A drone's landing leg is swung by a standard servo. This part holds the servo beside the leg's pivot frame, and comes off with it for repair while the aircraft stays whole.

Datum: the servo's output axis; x outboard, z up.

- Servo: case 40.4 x 20 mm, its centre at x = -10.1, passing through this part. Ears 2.5 mm thick lie on the face, with M3 x 8 screws on 49.5 x 10 mm.
- Two M3 screws with spacers hold this part to the frame, at (-41, 21.5) and (-58, 7.5).
- The servo's crank has an 8 mm stub that reaches 2.3 mm into a bearing in the frame, on the servo's axis, with 0.06 mm of play. The servo backs 3 mm off the frame before it leaves outboard.
- The bearing takes three quarters of the thrust of the leg's link, the servo's shaft the rest. With the leg raised, the link's line passes 13.8 mm from the servo's axis.
- A 12 mm tube crosses its plane at (-58, 20) and stays in place when the servo is drawn off outboard.
- The hub's underside is at z = 28.
- The servo stalls at 3.2 N m.
- 4,000 a year, two to a drone.

Everything here lies in one plane, so a laser-cut aluminium plate suits it, with the holes finished in a jig.

The thickness comes from the servo screws. An M3 x 8 screw loses 2.5 mm in the ear, and the remaining 5.5 mm find thread in a 6 mm plate, with no nuts to hold behind the servo. The window is 41 x 20.6 mm, 0.3 mm clear all round the case.

The two frame screws are 22 mm apart. At stall the servo's torque alone puts 3.2 / 0.022 = 145 N on each. With the leg raised, the link's thrust is then 3.2 / 0.0138 = 232 N. The shaft's quarter of it, 58 N, acts 41 mm from the middle of the two screws, so each carries (3.2 + 58 x 0.041) / 0.022 = 254 N, still little for an M3. Their holes are plain 3.4 mm clearance, so that the crank's stub can centre the servo in its bearing before the screws are tightened.

The corner toward the tube is cut away as an open step, 2 mm clear of it below and outboard. Once it has backed 3 mm off the frame to free the stub, the plate therefore moves outboard past the tube without threading over it. Its top edge stays 2 mm under the hub. A 30 x 7 mm slot above the servo takes out metal that does little.

The part in FreeCAD (millimetres):

```python
"""Servo plate, drawn from the hub's middle and underside, x outboard and y up; the servo's axis is at SERVO_AXIS."""

import FreeCAD as App
import Part
from FreeCAD import Vector

CLEAR = {2.5: 2.9, 3: 3.4, 4: 4.5}  # clearance holes by thread
CHEEK_SCREWS = [(101, -6.5), (84, -20.5)]
SERVO_AXIS = (142, -28)
SERVO_PLATE_T = 6
SERVO_CASE = (40.4, 20)
SERVO_MID = -10.1
SERVO_HOLES = (49.5, 10)
BOTH = (1, -1)
SERVO_SCREWS = [(SERVO_MID + u * SERVO_HOLES[0] / 2, v * SERVO_HOLES[1] / 2) for u in BOTH for v in BOTH]


def figure(points, r):
    corners = [Vector(x, y, -SERVO_PLATE_T / 2) for x, y in points]
    face = Part.Face(Part.makePolygon(corners + corners[:1]))
    solid = face.extrude(Vector(0, 0, SERVO_PLATE_T))
    # only the upright edges have their middle at z = 0
    upright = [e for e in solid.Edges if abs(e.CenterOfMass.z) < 1e-4]
    return solid.makeFillet(r, upright)


def patch(x0, x1, y0, y1, r):
    return figure([(x0, y0), (x1, y0), (x1, y1), (x0, y1)], r)


def hole(x, y, r):
    return Part.makeCylinder(r, SERVO_PLATE_T, Vector(x, y, -SERVO_PLATE_T / 2))


plate = figure([(78, -16), (78, -26), (102, -42), (161, -42), (161, -14), (146, -14), (142, -2), (92, -2), (92, -16)], 3)

cuts = [patch(108, 138, -13, -6, 3)]
cuts += [hole(x, y, CLEAR[3] / 2) for x, y in CHEEK_SCREWS]

case_x = SERVO_AXIS[0] + SERVO_MID
case_y = SERVO_AXIS[1]
half_l = (SERVO_CASE[0] + 0.6) / 2
half_w = (SERVO_CASE[1] + 0.6) / 2
cuts.append(patch(case_x - half_l, case_x + half_l, case_y - half_w, case_y + half_w, 1))
cuts += [hole(SERVO_AXIS[0] + x, SERVO_AXIS[1] + y, 1.5) for x, y in SERVO_SCREWS]

result = plate.cut(cuts)
Part.show(result)
```
